Design the pin on which a chamber door turns through 110 degrees. The door has two hinges, so we need 80 pins a year.

The fixed bracket has two ears with 12 mm bores in line. Taking the upper ear's top as zero, the ears end 86 mm below, and the gap between them is 54.3 mm. An M5 cross thread enters the upper ear 8 mm down. The door's arm fills the gap with two bronze bushes, whose slots are 12 mm wide.

The bushes' collars carry the door's weight on the lower ear. The pin takes 415 N sideways, and up to 200 N outward while the chamber is vented.

Fitters hang the door first and then drop the pin in from above. It must stay put in use, yet come out again after years in a factory hall.

Both side loads together make 460 N. Even if that all acted in the middle of the gap, a pin of 11.94 mm would see 37 MPa (460 x 54.3 / 4 / 167 mm³), which is little for 304 stainless. The steel is passivated and needs no coating that the bushes could rub off.

The shank is 0.06 mm under the ears' bores, so it slides in by hand. Its lower end tapers over 2 mm, to find the bushes and the lower ear. An 18 mm head stops it on the upper ear, and at 86 mm long it ends flush below.

A neck of 10 mm diameter, 6 mm wide, lies 5 to 11 mm under the head, opposite the M5 thread. A set screw there keeps the pin from climbing. Any burr it raises stays below the shank's surface, so the pin can still be drawn. 

All of it is turned from bar.

The part in build123d (millimetres):

```python
"""Hinge pin. The set screw bears in its groove."""

from build123d import *

HINGE_PIN = 12
ARM_H = 50
BUSH_COLLAR = 2
EAR_T = 16
EAR_Z = ARM_H / 2 + BUSH_COLLAR
PIN_NECK = (10, 6)


def turned(profile, mode=Mode.ADD):
    """A profile of (diameter, z), revolved about z."""
    with BuildSketch(Plane.XZ) as section:
        with BuildLine():
            Polyline(*[(d / 2, z) for d, z in profile], close=True)
        make_face()
    revolve(section.sketch, Axis.Z, mode=mode)


d, length, (neck, wide) = HINGE_PIN - 0.06, 2 * (EAR_Z + EAR_T), PIN_NECK
low, high = (-EAR_T - wide) / 2, (wide - EAR_T) / 2
with BuildPart() as pin:
    turned([(0, -length), (d - 2, -length), (d, 2 - length), (d, low), (neck, low), (neck, high), (d, high), (d, 0), (18, 0), (18, 3), (16, 4), (0, 4)])

result = pin.part
```
